This conductor warms the bimetal that trips a breaker's pole on overload. It should give 1.5 to 2 W at 160 A and may reach 105 °C. Three per breaker, 150,000 a year. Datum: axis of its M4 fixing screw, z from the magnet's back on which it lies, y toward the contacts, in mm.

- The screw comes from below and clamps it with the magnet, whose cheeks stand at x ±9.6.
- Braid, 16 wide: brazed on z 2.5, y 10.5 to 14.5.
- Bimetal foot, 15 wide: brazed on z 2.5, y −20.5 to −14.5; its blade rises from y −20.5.
- Load strap: its face is at y −25.5, bolted with an M4 at z 11.5. The bolt enters from the strap's side.
- An M2.5 adjusting screw at y −10 reaches down to z 0.5 and needs a thread.
- A 0.2 mm² lead is soldered on near z 28, above the strap joint.

Brass is chosen for its resistance. Between braid and strap, 40 mm of a 16×2.5 mm section gives 160² × 6.2×10⁻⁸ × 0.04 / (40×10⁻⁶) = 1.6 W. Copper would give about a quarter of that and hardly warm the bimetal.

The piece is an L, stamped and bent from one strip with a 2 mm inside radius. The long limb lies on the magnet, 1.6 mm clear of each cheek, and carries braid and bimetal. The short limb stands against the load strap.

Both M4 threads sit in drawn collars, 4 mm long. The bare sheet would hold 2.5 / 0.7 = 3.6 turns; a collar holds 5.7, and no loose nut has to be held in a closed space. The strap's collar ends 1 mm short of the bimetal. The M2.5 thread is cut straight into the sheet.

A tag, 4 mm wide and 7 mm high, on top of the short limb takes the lead. A thin silver plating helps the joints and the solder.

The part in OpenSCAD (millimetres):

```openscad
// Heater.

$fn = 96;

PAD = 7.5;
BAR_T = 2.5;
BAR_R = 2;
HEATER_W = 16;
HEATER_Y = [47, 87];
HEATER_TOP = 31;
HEATER_SCREW_Y = 72.5;
HEATER_TAG = [4, 7];
LINK_Z = 21.5;
MAGNET_T = 2.5;
HEATER_Z = PAD + MAGNET_T + BAR_T;
HEATER_THREAD = 4;
GAP_SCREW_Y = 62.5;
COLLAR_D = 4;
GAP_D = 2.5;
eps = 0.01;

// The area inside the bend, with its corner rounded by r; past extends its open sides.
module corner(r, past = 0) {
    c = [HEATER_Y[0], HEATER_Z - BAR_T] + (BAR_R + BAR_T) * [1, 1];
    polygon(concat(
        [for (i = [0:24]) c + r * [cos(180 + i * 90 / 24), sin(180 + i * 90 / 24)]],
        [
            [HEATER_Y[1] + past, c[1] - r],
            [HEATER_Y[1] + past, HEATER_TOP + past],
            [c[0] - r, HEATER_TOP + past]
        ]
    ));
}

// The section of the bent sheet, in y and z.
module section() {
    difference() {
        corner(BAR_R + BAR_T);
        corner(BAR_R, past = 1);
    }
}

// Places children on the sheet's outer face at both collars, with z into the sheet.
module at_collars() {
    translate([0, HEATER_SCREW_Y, HEATER_Z - BAR_T]) children();
    translate([0, HEATER_Y[0], LINK_Z]) rotate([-90, 0, 0]) children();
}

module heater() {
    difference() {
        union() {
            rotate([90, 0, 90])
                linear_extrude(HEATER_W, center = true) section();

            // tag: the 0.2 mm² lead is wrapped round it and soldered
            translate([-HEATER_TAG[0] / 2, HEATER_Y[0], HEATER_TOP - eps])
                cube([HEATER_TAG[0], BAR_T, HEATER_TAG[1] + eps]);

            // drawn collars, tapped
            at_collars()
                translate([0, 0, BAR_T / 2])
                    cylinder(d = COLLAR_D + BAR_T, h = HEATER_THREAD - BAR_T / 2);
        }

        at_collars()
            translate([0, 0, -eps])
                cylinder(d = COLLAR_D, h = HEATER_THREAD + 2 * eps);

        translate([0, GAP_SCREW_Y, 0])
            cylinder(d = GAP_D, h = HEATER_Z + eps);
    }
}

// Puts the origin on the fixing screw's axis, at the top face of the long limb: z 0 here is z 2.5 in the brief.
translate([0, -HEATER_SCREW_Y, -HEATER_Z]) heater();
```
